A rack rail has 9.5 mm square holes and no threads. This part holds a loose M6 nut behind one of them.

Datum: the hole's axis and the rail's rear face.

- Rail: 1.7 to 2.66 mm thick. Holes are at least 12.7 mm apart along the column, and each may hold one of these parts.
- Nut: 11 mm square, 4.2 mm thick, corners rounded to 1 mm. It lies behind the rail, square to the hole, and is put in after this part is finished. It must stay in and not spin.
- The screw may sit 0.4 mm off the axis in any direction. Its 6 mm shank runs out up to 12.4 mm behind the datum face.
- The nut pulls towards the rail with 2,500 N. An equipment ear presses on the rail's front.
- Fitted and removed from behind by hand, with 40 N at most; stays in place without a screw.
- Dry indoor air; 5,000,000 a year.

The part must flex by hand yet carry 2,500 N, so it is a U of 0.38 mm C67S spring strip. A progressive die forms it soft; it is then hardened, tempered, zinc plated and baked.

Necks 9.7 mm wide spring against the hole. Lips spanning 11.8 mm hook over the front, 2.7 mm from the shoulders, so a 2.66 mm rail fits. The shoulders lie between nut and rail.

Walls leave the nut about 0.7 mm a side, and four tabs leave 0.27 mm. The 8.2 mm wings add 0.65 mm of shift along the hole. On the thickest rail the wings are pressed in, and the float across them drops to about 0.45 mm, which still covers the 0.4 mm needed. This sets the cage's width of 13.2 mm: at 12.8 mm each wall would stand 0.2 mm further in and leave about 0.25 mm, short by 0.15 mm.

Tabs 2.3 mm high still catch the nut when it lifts 1.25 mm. The 7.7 mm floor hole leaves the screw 0.85 mm a side. That clears the nut's free float, 0.7 mm across and 0.27 mm along, or 0.75 mm together; a 7.3 mm hole would leave only 0.65 mm. Round notches free the tabs from the carrier stubs, and small reliefs separate the corner bends. Over the tabs it is 12.3 mm long, so centred neighbours clear if the wings face sideways.

The part in CadQuery (millimetres):

```python
"""Cage. Z = 0 is the rear of its floor, and Z points to the front: the rail's rear face lies at about Z = 6.2."""

from math import cos, radians, sin
import cadquery as cq

T = 0.38  # stock strip
BEND_R = 1.5 * T
CAGE_W, FLOOR_L, WING_L = 13.2, 10.4, 8.2  # the width lets the nut float even when a thick rail presses the wings in
NECK_W = 9.7  # free width over the necks, which spring against the hole's sides
STEP_H, STEP_R = 4.4, 0.4  # where a wall narrows to its wing
WALL, NECK, LIP = 4.3, 1.6, 0.55  # flats between the bends
LEAN, SHOULDER_A, LIP_A = 3, 85, 85  # from the upright; the shoulders come to lie flat between nut and rail
LIP_R = 0.5
TAB_R = 0.3  # on the tabs' free corners
TAB_H = 2.3
RELIEF_R = 0.3  # at each corner of the floor, where a tab's bend meets a wall's
STUB_W, STUB_L = 2.6, 0.9  # what is left of the carrier
NOTCH_R = 0.75
HOLE_D = 7.7  # passes the screw wherever the nut floats
MID_R = BEND_R + T / 2
BEND_H = BEND_R + T
FLOOR_W = CAGE_W - 2 * BEND_H
JOG = (CAGE_W - NECK_W) / 2 + WALL * sin(radians(LEAN))
SHOULDER = (JOG - 2 * MID_R * (1 - cos(radians(SHOULDER_A)))) / sin(radians(SHOULDER_A))
WING = [(90 - LEAN, WALL), (SHOULDER_A + LEAN, SHOULDER), (-SHOULDER_A, NECK), (-LIP_A, LIP)]  # each bend, and the flat after it
TAB = TAB_H - BEND_H
NOTCH_X = STUB_W / 2 + NOTCH_R


def strip_section(plane, start, bends):
    """The strip seen edge on: flat as far as start, then each bend and its flat."""
    x, y, heading = start, T / 2, 0
    spine = [(x, y, heading)]
    for angle, flat in bends:
        # The middle of the bend, its end, and the end of the flat
        chord = 2 * MID_R * sin(radians(abs(angle) / 4))
        for _ in range(2):
            x += chord * cos(radians(heading + angle / 4))
            y += chord * sin(radians(heading + angle / 4))
            heading += angle / 2
            spine.append((x, y, heading))
        x += flat * cos(radians(heading))
        y += flat * sin(radians(heading))
        spine.append((x, y, heading))

    right = [(x + T / 2 * sin(radians(a)), y - T / 2 * cos(radians(a))) for x, y, a in spine]
    left = [(x - T / 2 * sin(radians(a)), y + T / 2 * cos(radians(a))) for x, y, a in reversed(spine)]

    section = cq.Workplane(plane).moveTo(0, 0).lineTo(*right[0])
    for middle, end, tip in zip(right[1::3], right[2::3], right[3::3]):
        section = section.threePointArc(middle, end).lineTo(*tip)
    section = section.lineTo(*left[0])
    for end, middle, begin in zip(left[1::3], left[2::3], left[3::3]):
        section = section.lineTo(*end).threePointArc(middle, begin)
    return section.lineTo(0, T).close()


def across_strip(edge):
    return abs(edge.Length() - T) < 1e-6


# Half the floor, a wall and its wing
side = (
    cq.Workplane("YZ")
    .polyline([
        (-FLOOR_L / 2, 0),
        (FLOOR_L / 2, 0),
        (FLOOR_L / 2, STEP_H),
        (WING_L / 2, STEP_H),
        (WING_L / 2, CAGE_W),
        (-WING_L / 2, CAGE_W),
        (-WING_L / 2, STEP_H),
        (-FLOOR_L / 2, STEP_H),
    ])
    .close()
    .extrude(CAGE_W)
    .edges("|X and (not <Z) and (not >Z)")
    .fillet(STEP_R)
)
cage = (
    strip_section("XZ", FLOOR_W / 2, WING)
    .extrude(FLOOR_L / 2, both=True)
    .intersect(side)
    .edges()
    .filter(across_strip)
    .edges(">Z")
    .fillet(LIP_R)
)

# A tab at each end keeps the nut in
for way in (1, -1):
    plane = cq.Plane(((NOTCH_X + FLOOR_W / 2) / 2, 0, 0), (0, way, 0), (way, 0, 0))
    tab = strip_section(plane, FLOOR_L / 2, [(90, TAB)]).extrude((FLOOR_W / 2 - NOTCH_X) / 2, both=True)
    cage = cage.union(tab)
cage = cage.mirror("YZ", union=True)

# The carrier's stubs, the notches beside them, the corner reliefs, and the hole for the screw
stubs = cq.Workplane("XY").rect(2 * NOTCH_X, FLOOR_L + 2 * STUB_L).extrude(T)
openings = (
    cq.Workplane("XY")
    .circle(HOLE_D / 2)
    .rarray(2 * NOTCH_X, FLOOR_L + 4 * STUB_L, 2, 2)
    .slot2D(4 * STUB_L, 2 * NOTCH_R, 90)
    .rarray(FLOOR_W, FLOOR_L, 2, 2)
    .circle(RELIEF_R)
    .extrude(TAB_H)
)
cage = (
    cage.union(stubs)
    .cut(openings)
    .edges()
    .filter(lambda e: across_strip(e) and abs(e.Center().z - TAB_H) < T / 2)
    .fillet(TAB_R)
)

result = cage
```
